- Carries one idler gear from the inside of a robot's wrist cover, and closes the hole that it comes through.
- Datum: the cover's flat outer face; depths run inward.
- Cover: a recess 101 mm across and 5 deep, with six M4 threads on an 86 mm circle; then a 36 mm bore that ends at 17 mm depth. An O-ring lies round the bore's mouth in the recess's floor.
- Gear bearing: inner ring 25 bore × 20.6 wide, from 23.5 to 44.1 mm depth, fitted from inside.
- The gear's opening beside the bearing is 46 mm wide.
- Bearing load: up to 2.6 kN, sideways, reversing.
- Outside must be flush and washable, proof against immersion.
- 300 a year.

Pin, seal cap and fixing can be one turned piece, so I make it from C45 bar.

The cap is 100 mm across and 5 mm thick, which fills the recess flush and presses on the O-ring. Six M4 button heads sit in pockets, with 2.5 mm of steel under them. They don't locate the pin: a 35.96 mm spigot in the cover's bore does.

Inside, a 31 mm collar sets the bearing's depth and passes through the gear's opening. The seat is 25.014 mm, slightly tight. At its root the load acts 10.3 mm away: 2.6 kN × 10.3 mm = 27 N m, only 17 MPa in 25 mm steel. So the bearing's bore sets the size, not strength.

A groove 1.3 mm wide near the free end takes a circlip that keeps the bearing on. The bearing seat is masked when the cap is painted.

The part in build123d (millimetres):

```python
"""Front idler pin. z points out of the cover, whose flat outer face lies at z = 49; so a depth in the brief is 49 - z."""

import math
from collections import namedtuple
from build123d import *

PLAY = (0.04, 0.1)
CLEAR = {3: 3.4, 4: 4.5, 5: 5.5, 6: 6.6, 8: 9, 10: 11, 12: 13.5, 16: 17.5, 20: 22}
HEAD = {3: 5.5, 4: 7, 5: 8.5, 6: 10, 8: 13, 10: 16, 12: 18, 16: 24, 20: 30}
WAYS = {"+x": (1, 0, 0), "-x": (-1, 0, 0), "+y": (0, 1, 0), "-y": (0, -1, 0), "+z": (0, 0, 1), "-z": (0, 0, -1)}
CENTRE = ((0, 0),)
Screws = namedtuple("Screws", "at points size length grip standard", defaults=("ISO4762",))
Holes = namedtuple("Holes", "at points d depth tap thread ream fine", defaults=(0, 0, False, 0))  # fine: a pitch that isn't the coarse one
Seat = namedtuple("Seat", "at d height core lead points", defaults=(0, 0, CENTRE))  # round floor or bore; core: what is open already
Notch = namedtuple("Notch", "at d height points turns")  # a counterbore that is open to one side
Turned = namedtuple("Turned", "outside inside lead", defaults=((), 0.5))  # corners as (diameter, z)


def spigot(bore):
    return bore - PLAY[bore > 100]


def facing(way, x=0, y=0, z=0):
    return Plane((x, y, z), (0, 1, 0) if way[1] == "x" else (1, 0, 0), WAYS[way]).location


def polar(r, angle):
    return r * math.cos(math.radians(angle)), r * math.sin(math.radians(angle))


def ring(pcd, count, start=None):
    return tuple(polar(pcd / 2, (180 / count if start is None else start) + 360 * k / count) for k in range(count))


def clearance(s):
    return Holes(s.at, s.points, CLEAR[s.size], s.grip + 1)


def counterbore(s, height):
    return Seat(s.at, HEAD[s.size] + 2, height, points=s.points)


def within(place, *features):
    """The features of a link, seen from a piece that stands at place."""
    return [f._replace(at=place.inverse() * f.at) for f in features]


def spots(f):
    return [f.at * Pos(x, y) * Rot(0, 0, turn) for (x, y), turn in zip(f.points, getattr(f, "turns", [0] * len(f.points)))]


def spun(points, arcs=()):
    """A solid of revolution about z from (radius, z) corners; arcs: (corner number, radius)."""
    with BuildPart() as part:
        with BuildSketch(Plane.XZ) as section:
            with BuildLine():
                Polyline(*points, close=True)
            make_face()
            for k, radius in arcs:
                fillet(section.vertices().sort_by_distance((*points[k], 0))[0], radius)
        revolve(axis=Axis.Z)
    return part.part


def cutter(f):
    """The room that a hole, seat, notch or pad takes out."""
    if isinstance(f, Holes):
        mouth = [(f.tap / 2, 0), (f.tap / 2, -f.thread), (f.d / 2, -f.thread)] if f.tap else [(f.d / 2, 0)]
        return spun([(0, 0), *mouth, (f.d / 2, -f.depth), (0, -f.depth - 0.3 * f.d)])
    if isinstance(f, Seat):
        mouth = [(f.d / 2, f.height - f.lead), (f.d / 2 + f.lead, f.height)] if f.lead else [(f.d / 2, f.height)]
        return spun([(0, 0), (f.d / 2, 0), *mouth, (0, f.height)])
    with BuildPart() as room:
        with BuildSketch():
            if isinstance(f, Notch):
                SlotCenterPoint((f.d / 2, 0), (f.d, 0), f.d)
            else:
                RectangleRounded(f.length, f.width, f.corner)
        extrude(amount=f.height)
    return room.part


def cutters(features):
    return [place * shape for f in features for shape in [cutter(f)] for place in spots(f)]


def chamfered(corners, lead, side):
    """A turned profile as (radius, z), with its square outer edges broken; side: 1 outside, -1 in a bore."""
    points = [Vector(d / 2, z) for d, z in corners]
    if not points:
        return []
    path, out = [points[0] - Vector(side, 0), *points, points[-1] - Vector(side, 0)], []
    for a, b, c in zip(path, path[1:], path[2:]):
        before, after = (b - a).normalized(), (c - b).normalized()
        out += [b - before * lead, b + after * lead] if side * before.cross(after).Z > 0.99 else [b]
    return [(p.X, p.Y) for p in out]


def steps(start, *rows):
    """Corners of a stepped profile; a row is (diameter, where it ends)."""
    return tuple(p for (d, end), begin in zip(rows, [start, *(r[1] for r in rows)]) for p in ((d, begin), (d, end)))


def turned(t):
    outside = chamfered(t.outside, t.lead, 1)
    inside = chamfered(t.inside, t.lead, -1) or [(0, outside[0][1]), (0, outside[-1][1])]
    return spun(outside + inside[::-1])


Gear = namedtuple("Gear", "module teeth start end")  # teeth between two heights of the blank


def pitch_d(g):
    return g.module * g.teeth


J5_WHEEL, IDLER = Gear(2.5, 52, 36, 64), Gear(2.5, 48, 0, 28)
IDLER_X = (-(pitch_d(J5_WHEEL) + pitch_d(IDLER)) / 2, -(pitch_d(J5_WHEEL) + 3 * pitch_d(IDLER)) / 2)
J5_MOTOR_Y = -120
IDLER_Y = J5_MOTOR_Y - J5_WHEEL.start
IDLER_BEARING, BEARING_Z, PIN_TIGHT = (25, 52, 20.6), 4.9, 0.014  # 3205 on an m5 seat
SHAFT_CLIP = (23.9, 3, 1.2)
GEAR_COVER_TOP = -205
CAP_DS, CAP_SUNK, CAP_PILOT = (100, 76), 5, 36
IDLER_PIN_AT = [facing("-y", x, IDLER_Y) for x in IDLER_X]
PIN_TOP = IDLER_Y - GEAR_COVER_TOP
IDLER_PINS = [Turned(steps(0.5, (IDLER_BEARING[0] + PIN_TIGHT, BEARING_Z + IDLER_BEARING[2]), (31, IDLER.end + 3), (spigot(CAP_PILOT), PIN_TOP - CAP_SUNK), (d, PIN_TOP))) for d in CAP_DS]
PIN_GROOVE = (SHAFT_CLIP[0], BEARING_Z - 1.3, BEARING_Z)
IDLER_SCREWS = [Screws(place * Pos(0, 0, PIN_TOP - 2.5), ring(d - 14, 6), 4, 8, 2.5, "ISO7380") for place, d in zip(IDLER_PIN_AT, CAP_DS)]
IDLER_PIN_FEATURES = [within(place, counterbore(s, 3), clearance(s)) for place, s in zip(IDLER_PIN_AT, IDLER_SCREWS)]


def groove(d, start, end, reach):
    return spun([(d / 2, start), (d / 2 + reach, start), (d / 2 + reach, end), (d / 2, end)])


k = 0

with BuildPart() as pin:
    add(turned(IDLER_PINS[k]))
    add(groove(*PIN_GROOVE, 3), mode=Mode.SUBTRACT)
    add(cutters(IDLER_PIN_FEATURES[k]), mode=Mode.SUBTRACT)

result = pin.part
```
